The palm shuts the arm locks on our quadcopter with about 90 N, often through a wet glove. At present it would press on a bare screw head. Please give the lever a proper pad.

The lever is a channel of 3 mm aluminium sheet. Its back is flat over 78 mm of length and 41 mm of width. Datum: the free end, on the centre line. At 14 mm from there a button head stands out, 5.7 mm across and 1.65 mm high; it seats a spring and must stay reachable. Inside the channel a catch moves, and its tail comes down onto the sheet at the free end, so the pad's screws must end flush with the inside. It has to survive chemicals and hosing, and be replaceable. Four on each machine, 1,200 a year.

A plate that is thicker than the spring's screw head keeps the palm off that one: 3 mm against 1.65 mm. A 7 mm hole round the head leaves it below the surface, where a key still reaches it.

The pad measures 72 x 32 mm, which is enough to spread 90 N over most of a palm's width and stays on the lever's flat. Its corners are rounded to 4 mm for the glove. It is cut by laser from 5052-H32, countersunk and anodised. A moulded grip would be softer, but would need a tool for a piece that is only a flat rectangle.

Four 3.4 mm holes near the corners take countersunk M3 x 6 screws with a hexagon socket into threads in the lever's sheet. Their 6 mm include the head, so they end flush inside, after 3 mm of pad and 3 mm of sheet, and none reaches the catch. Even low button heads would stand out at the corners, by 1.65 mm, and the palm would press on four bare screw heads instead of one. The holes are therefore countersunk at 90 degrees to 6.7 mm, and the heads lie flush with the pad. The countersinks are 1.65 mm deep: a pad of 2 mm would keep only 0.35 mm of metal under them, and this one keeps 1.35 mm.

The model, in CadQuery:

```python
"""Lever grip. The pad that the palm presses the lever home by.

The origin is the pad's centre, on the lever's back and 36 mm from its free end; x points to that end, z out to the palm.
"""

import cadquery as cq

BOTH = (1, -1)
CLEAR = {3: 3.4, 4: 4.5, 5: 5.5, 6: 6.6, 8: 9, 10: 10.5}
GRIP_X, GRIP, GRIP_SCREWS = 124, (72, 32, 3), (29, 11)
GRIP_SINK = 6.7  # countersinks at 90 degrees, so that the screws' heads lie flush under the palm
CATCH_AT = (126, -58)
SPRING_X = 20


def corners(half_x, half_y):
    return [(sx * half_x, sy * half_y) for sx in BOTH for sy in BOTH]


GRIP_HOLES = corners(*GRIP_SCREWS)

grip = (
    cq.Workplane("XY")
    .box(*GRIP, centered=(True, True, False))
    .edges("|Z")
    .fillet(4)
    .faces(">Z")
    .workplane()
    .pushPoints(GRIP_HOLES)
    .cskHole(CLEAR[3], GRIP_SINK, 90)
    .pushPoints([(CATCH_AT[0] + SPRING_X - GRIP_X, 0)])
    .hole(2 * 3.5)
)

result = grip
```
